Two upright partitions tie the side walls of a driverless vehicle's welded steel chassis together; the walls stand 300 mm apart inside, on a steel floor, and are 138 mm high. Wheel motors hang between the partitions and reach 80 mm above the floor at the top of their swing, a battery connector behind the rear partition leaves it 14 mm along the vehicle, and two 7 mm cables and one of 4 mm must cross 109 mm above the floor, within 45 mm of the middle. Each wall takes up to 1,200 N upward from a wheel rocker, 33 mm outside its outer face, in dry indoor use; 200 partitions are needed a year.

The rocker load tries to lean each wall with 1,200 x 0.033 = 40 N m. Over 138 mm of height that is a pull or push of about 290 N at the partition's top and bottom, so a plain plate is ample. I cut it by laser from 4 mm S235, which welds directly to the steel floor and walls, and it needs no fold.

It fills the bay, 300 x 138 mm, so that floor and both walls can be welded along its edges. At 4 mm it also fits the 14 mm beside the connector.

One window, 180 x 34 mm, lets the cables through. It starts 89 mm above the floor, 9 mm over the motors' highest point, and its 12 mm corner radii leave no sharp notch. The 15 mm strip above it keeps the top edge closed: 290 N on 15 x 4 mm is 5 MPa.

CAD program (CadQuery, mm):

```python
"""Bulkhead. Heights count from the ground: the top of the chassis floor, on which it stands, is at z = 31."""

import cadquery as cq

FLOOR_AT, FLOOR = 27, 4
FLOOR_TOP = FLOOR_AT + FLOOR
COVER = 3
COVER_TOP = 176
SHELF, SHELF_TOP = 4, COVER_TOP - COVER
SHELF_AT = SHELF_TOP - SHELF
BAY_Y = 150
WALL = 4
WHEEL = 150
AXLE_Z = WHEEL / 2


def block(x, y, z):
    """A block between the limits x, y and z."""
    (x0, x1), (y0, y1), (z0, z1) = sorted(x), sorted(y), sorted(z)
    return cq.Workplane("XY", origin=(x0, y0, z0)).box(x1 - x0, y1 - y0, z1 - z0, centered=False)


cable_way = block((0, WALL), (-90, 90), (AXLE_Z + 45, SHELF_AT - 15)).edges("|X").fillet(12)

result = block((0, WALL), (-BAY_Y, BAY_Y), (FLOOR_TOP, SHELF_AT)).cut(cable_way)
```
